The dial of a wooden-cased instrument needs a frame that holds its glass and closes it against dust. 200 a year; the finish is old brass, to match the ring round it.

Heights are from the plate that the dial lies on, diameters in mm:
- Dial and spacer, 66.8 across, fill the space up to height 7. The glass, 66 x 2, lies on them.
- At least 60 of the dial must stay visible.
- The lid's bore is 76.4.
- An outer ring comes down inside that bore. Its skirt is 73 inside and 76 outside and ends at 3.4. It presses through a foam washer, 1.4 thick when squeezed, and that pressure is all that holds this piece down.
- The ring's top is at 14; this piece must stay below it.
- Glass edges vary a little, so leave room round them.

The piece is a cup without a bottom, turned from hollow C360 bar so that little brass goes to waste, then darkened to match the ring and lacquered. Lacquer alone would keep the fresh brass bright.

A foot 76 mm across and 2 high sits in the lid's bore and takes the foam washer: 2 plus 1.4 meets the skirt at 3.4. Above it the body is 70 mm, which clears the skirt by 1.5 all round.

Inside, a 67 mm bore runs up to height 9, level with the top of the glass. It passes over dial and spacer and leaves 0.5 mm round the glass for glue and uneven edges. The wall there is 1.5 mm. Above the glass a lip narrows to 63, covers its edge by 1.5 and still shows more than the 60 asked for.

The top is at 11.5, below the ring. Its edges are rounded by 1.5 outside and 1.8 inside, so the lip reads as one soft curve. The glass seat is bored in soft jaws.

The model, in OpenSCAD:

```openscad
// Bezel.

$fn = 96;

RING_BORE = 73;
RING_WALL = 1.5;
BEZEL_D = 70;
BEZEL_H = 11.5;
SIGHT_D = 63;
BEZEL_BORE = 67;
BEZEL_FOOT = 2;
GLASS_Z = 7;
GLASS_T = 2;
RIM_FILLET = 1.5;
SIGHT_FILLET = 1.8;

// Points of a quarter arc, counterclockwise from angle a.
function quarter(c, r, a) =
    let (n = $fn / 4)
    [for (i = [0 : n]) c + r * [cos(a + 90 * i / n), sin(a + 90 * i / n)]];

module bezel() {
    foot_r = RING_BORE / 2 + RING_WALL;

    rotate_extrude($fn = 360)
        polygon(concat(
            // held down by the ring's skirt and its washer
            [
                [BEZEL_BORE / 2, 0],
                [foot_r, 0],
                [foot_r, BEZEL_FOOT],
                [BEZEL_D / 2, BEZEL_FOOT]
            ],
            quarter([BEZEL_D / 2 - RIM_FILLET, BEZEL_H - RIM_FILLET], RIM_FILLET, 0),
            quarter([SIGHT_D / 2 + SIGHT_FILLET, BEZEL_H - SIGHT_FILLET], SIGHT_FILLET, 90),
            [
                [SIGHT_D / 2, GLASS_Z + GLASS_T],
                [BEZEL_BORE / 2, GLASS_Z + GLASS_T]
            ]
        ));
}

bezel();
```
